We build 400 servo motors a year for our positioning tables and need the body that holds the stator, joins both end pieces and carries off the heat. The end pieces' faces are 106 mm apart. Origin: front face, on the axis.

- Stator: steel, 48 mm outside, from z = 17 to 85, with a 3.1 × 1.8 mm keyway underneath. It must not turn at 2.6 N m, nor come loose at 90 °C.
- Front flange: 47 mm spigot, 5 mm long. Rear bell: spigot 3 mm long, to fit the stator's bore. Each has M3 screws at (±24.5, ±12.5).
- Mounting screws: M4 on a 47.14 mm square, with 7 mm heads, driven from the rear past the body.
- On top: a connector with M2.5 screws on a 23 mm square centred at z = 91; a 14 × 7 mm grommet at z = 89.5; an earth screw M3 at z = 97.5.

The outline must stay within 60 mm square.

The outline is constant, so the body is a sawn length of hollow profile in 6063-T6, which also conducts heat well. It is black anodised. That film insulates; anodised all over, the motor may not be earthed. So the profile is anodised in lengths, before it is sawn and machined, which leaves both end faces, the bores and the threads bare. The top face is then milled bare from z = 76 to 106, under the connector and the earth screw. This cut is about 0.1 mm deep and isn't drawn.

The section is 57 mm square with notched corners, which give the M4 heads and their driver a straight way. The wall is 4.5 mm at the flats and about 2.8 mm at the notches. The M3 threads lie in the lobes beside the notches.

The stator is held by shrinkage. Its bore is 47.93 mm, 0.07 mm tight. At 90 °C aluminium outgrows steel by about 48 × 11.4e-6 × 70 = 0.04 mm, so 0.03 mm of grip remains. Warmed to 150 °C, the housing is loose enough for the stator to drop in. It lands on a shoulder at z = 17, where the bore steps down to 47 mm for the flange. Both bores are cut in one clamping, which keeps rotor and stator on one axis.

A hole underneath at z = 81 takes a 3 mm dowel that enters the keyway and clocks the stator.

The part in OpenSCAD (millimetres):

```openscad
// Motor housing. Its z is measured from the motor's mounting face, 7 mm in front of the
// housing's own front face, so every z is 7 more than in the brief.

$fn = 96;
eps = 0.01;

PITCH = [[2.5, 0.45], [3, 0.5], [4, 0.7], [5, 0.8]];
CORE = [[2.5, 2.05], [3, 2.5], [4, 3.3], [5, 4.2]];  // tap drills
RUN_OUT = 2.5;  // pitches of core hole under a blind thread
LEAD_IN = 0.4;  // chamfer on bores and spigots
TIGHT = 0.02;  // off a dowel hole that grips
MOUNT_W = 57;
NOTCH = 17.5;
NOTCH_R = 5;
RIB_R = 2.5;
FLANGE_T = 7;
FRAME_L = 106;
BELL_Z = FLANGE_T + FRAME_L;
TIE = [24.5, 12.5];
TIE_SCREWS = [for (s = [-1, 1], t = [-1, 1]) [s * TIE[0], t * TIE[1]]];
TIE_THREAD = 9;
REGISTER_D = 47;
STATOR_D = 48;
STATOR_Z = 24;
STACK_L = 68;
STATOR_SEAT = STATOR_D - 0.07;  // a shrink fit: 0.07 loose in a housing at 150 C, still 0.03 tight in a motor at 90 C
STATOR_PIN = [3, 6];
STATOR_PIN_Z = STATOR_Z + STACK_L - 4;
TOWER_W = 30;
POWER_Z = BELL_Z - TOWER_W / 2;
POWER_THREAD = 4.5;
PHASE_SLOT = [14, 7];
PHASE_SLOT_Z = POWER_Z - 1.5;
EARTH_Z = POWER_Z + 6.5;
SOCKET_SQUARE = 23;
SOCKET_SCREWS = [for (s = [-1, 1], t = [-1, 1]) [s * SOCKET_SQUARE / 2, t * SOCKET_SQUARE / 2]];

// Directions that a face looks along, as rotations of +z
UP = [0, 0, 0];
FRONT = [180, 0, 0];
TOP = [-90, 0, 0];
BOTTOM = [90, 0, 0];

module drilled(d, depth) {
    translate([0, 0, -depth])
        cylinder(d = d, h = depth + eps);
}

// A blind thread, with the core hole under it.
module tapped(d, depth) {
    drilled(d, depth);
    drilled(lookup(d, CORE), depth + RUN_OUT * lookup(d, PITCH));
}

// A seat with its lead-in.
module bored(d, depth) {
    $fn = 192;
    drilled(d, depth);
    translate([0, 0, -LEAD_IN - eps])
        cylinder(r1 = d / 2 - eps, r2 = d / 2 + LEAD_IN + eps, h = LEAD_IN + 2 * eps);
}

// Places on a face that looks along way.
module facing(way, points) {
    for (p = points)
        translate(p) rotate(way) children();
}

// A square whose corners are notched for the M4 mounting screws.
module motor_outline() {
    offset(r = RIB_R) offset(delta = -RIB_R)
        offset(r = -NOTCH_R) offset(delta = NOTCH_R)
            union() {
                square([2 * NOTCH, MOUNT_W], center = true);
                square([MOUNT_W, 2 * NOTCH], center = true);
            }
}

module slot(size) {
    hull()
        for (s = [-1, 1])
            translate([s * (size[0] - size[1]) / 2, 0])
                circle(d = size[1]);
}

top = MOUNT_W / 2;

difference() {
    // anodised before it is cut, so that every cut face is bare and earths
    translate([0, 0, FLANGE_T])
        linear_extrude(FRAME_L) motor_outline();

    facing(UP, [[0, 0, BELL_Z]])
        bored(STATOR_SEAT, BELL_Z - STATOR_Z);
    facing(FRONT, [[0, 0, FLANGE_T]])
        bored(REGISTER_D, FRAME_L);

    for (end = [[FLANGE_T, FRONT], [BELL_Z, UP]])
        facing(end[1], [for (p = TIE_SCREWS) [p[0], p[1], end[0]]])
            tapped(3, TIE_THREAD);

    // The top face is milled bare from z = 83 to the rear end, about 0.1 deep, which isn't drawn
    facing(TOP, [for (p = SOCKET_SCREWS) [p[0], top, POWER_Z + p[1]]])
        tapped(2.5, POWER_THREAD);
    facing(TOP, [[0, top, EARTH_Z]])
        drilled(3, top);
    facing(BOTTOM, [[0, -top, STATOR_PIN_Z]])
        drilled(STATOR_PIN[0] - TIGHT, top);

    // way for the phase leads
    translate([0, 0, PHASE_SLOT_Z]) rotate(TOP)
        linear_extrude(top + eps) slot(PHASE_SLOT);
}
```
